- Seals a removable side cover to the cast shoulder of a robot arm against coolant mist and dust.
- Datum: shoulder axis; x rearward, z up.
- It lies on a flat land about 4.4 wide. The land's outer edge has radius 66 about the axis, then two arcs down to x −13.5 and x 113, closed by a level edge 141 below the axis.
- Seven screws, each in a sleeve of 6.2 diameter on a round boss of 10, at (x, z): (−30.5, 52), (44, 41), (−58.5, −16), (93, −44.5), (−23.5, −74.5), (−6, −133), (106, −133).
- The sleeves hold land and cover 1 mm apart.
- The cover is opened for service, and the seal should stay on the casting.
- Two per arm, 300 a year.

The gap is fixed at 1 mm, so the seal must be soft enough to close it without bending the cover. Self-adhesive closed-cell nitrile foam, 1.5 mm thick, is squeezed by a third, resists oil and stays on the land when the cover comes off.

The frame is 3.9 mm wide and starts 0.4 mm inside the land's edge, so that it doesn't show. Mist could creep in along the screws, so the sealing line passes inside them. At each sleeve a notch 6.6 mm wide opens to the outer edge, and a band of foam 2.5 mm wide runs round its inner side. Of that band, 1.7 mm rests on the 10 mm boss. The notches of the two lowest screws point 45° downward and open at the corners. If they opened sideways, to the nearest edge, the foam would rest on only 0.5 mm at the front screw and 1 mm at the rear one, where boss and land meet above them. Turned to the corners, they leave it 1.7 mm there too.

It is one flat closed loop, cut from sheet on a knife plotter without a die. A laser won't do, because most nitrile foams contain PVC, which gives off hydrogen chloride when it burns. Turned over, the same outline serves the other side of the shoulder, if that piece has its adhesive on the other face.

The model, in build123d:

```python
"""Shoulder gasket, drawn flat: y here is the brief's z, and the shoulder axis, J2, lies at (-50, 342)."""

import math
from build123d import *

J2_X, J2_Z = -50, 342
WALL = 4.5
GASKET = 1.5
SLEEVE = {3: (4, 5, 6.5, 0.5), 4: (5, 6.2, 8, 0.8)}  # bore, shank, flange and its thickness: sleeves in the covers take the screws' force and set the gaskets' gap
TABLE_Z = (186.7, 201.5)
CHEEK_R = 66
CHEEK_REAR, CHEEK_FRONT = (39, 63), (221, -63.5)  # angle at which each edge leaves the round, and x at its foot
SHOULDER_SCREWS = [(-80.5, 394), (-6, 383), (-108.5, 326), (43, 297.5), (-73.5, 267.5), (-56, 209), (56, 209)]
SINTER_PLAY = 0.4


def polar(r, degrees, about=(0, 0)):
    return about[0] + r * math.cos(math.radians(degrees)), about[1] + r * math.sin(math.radians(degrees))


def arc(a, b, c):
    return Edge.make_three_point_arc(a, b, c)


def cheek_outline(r, rear_angle, rear_x, front_angle, front_x, bottom):
    """A shoulder cheek: the round about J2, and two arcs that run from it down to the turntable."""
    rear, front = polar(r, rear_angle, (J2_X, J2_Z)), polar(r, front_angle, (J2_X, J2_Z))
    return Wire([arc(rear, (J2_X, J2_Z + r), front),
                 Edge.make_tangent_arc(front, polar(1, front_angle + 90), (front_x, bottom)),
                 Edge.make_line((front_x, bottom), (rear_x, bottom)),
                 Edge.make_tangent_arc(rear, polar(1, rear_angle - 90), (rear_x, bottom))])


def cheek(inset=0, bottom=TABLE_Z[1] - 7):
    return cheek_outline(CHEEK_R - inset, CHEEK_REAR[0], CHEEK_REAR[1] - inset, CHEEK_FRONT[0], CHEEK_FRONT[1] + inset, bottom)


def to_edge(outline, point):
    """The direction from a point to the nearest edge."""
    edge = outline.closest_points(Vertex(*point, 0))[0]
    return math.degrees(math.atan2(edge.Y - point[1], edge.X - point[0]))


def groove(d, z, corner):
    """The notch round a screw's sleeve, open toward the edge, or both ways at a corner."""
    with BuildPart() as slot:
        with BuildSketch(Plane.XY.offset(z)):
            if corner:
                with Locations((20 * math.sqrt(2), 0)):
                    RectangleRounded(40 + d, 40 + d, d / 2, rotation=45)
            else:
                SlotCenterPoint((10, 0), (0, 0), d)
        extrude(amount=70)
    return slot.part


outline = lambda inset: cheek(inset, TABLE_Z[1] - 0.5 + inset)
width = WALL - 0.2
screws = SHOULDER_SCREWS
ways = [to_edge(outline(0), point) for point in screws[:-2]] + [225, 315]  # the two lowest notches open at the corners, which leaves the foam above them on the boss
m = 4

notch = SLEEVE[m][1] + SINTER_PLAY
with BuildPart() as sheet:
    with BuildSketch():
        add(Face(outline(width)))
        with Locations(*screws):
            Circle(notch / 2 + 2.5, mode=Mode.SUBTRACT)
    window = extrude(amount=GASKET, dir=(0, 0, 1), mode=Mode.PRIVATE)
    extrude(Face(outline(0.4)), GASKET, dir=(0, 0, 1))
    add([window, *[Pos(*point) * Rot(0, 0, way) * groove(notch, -1, False) for point, way in zip(screws, ways)]], mode=Mode.SUBTRACT)

result = sheet.part
```
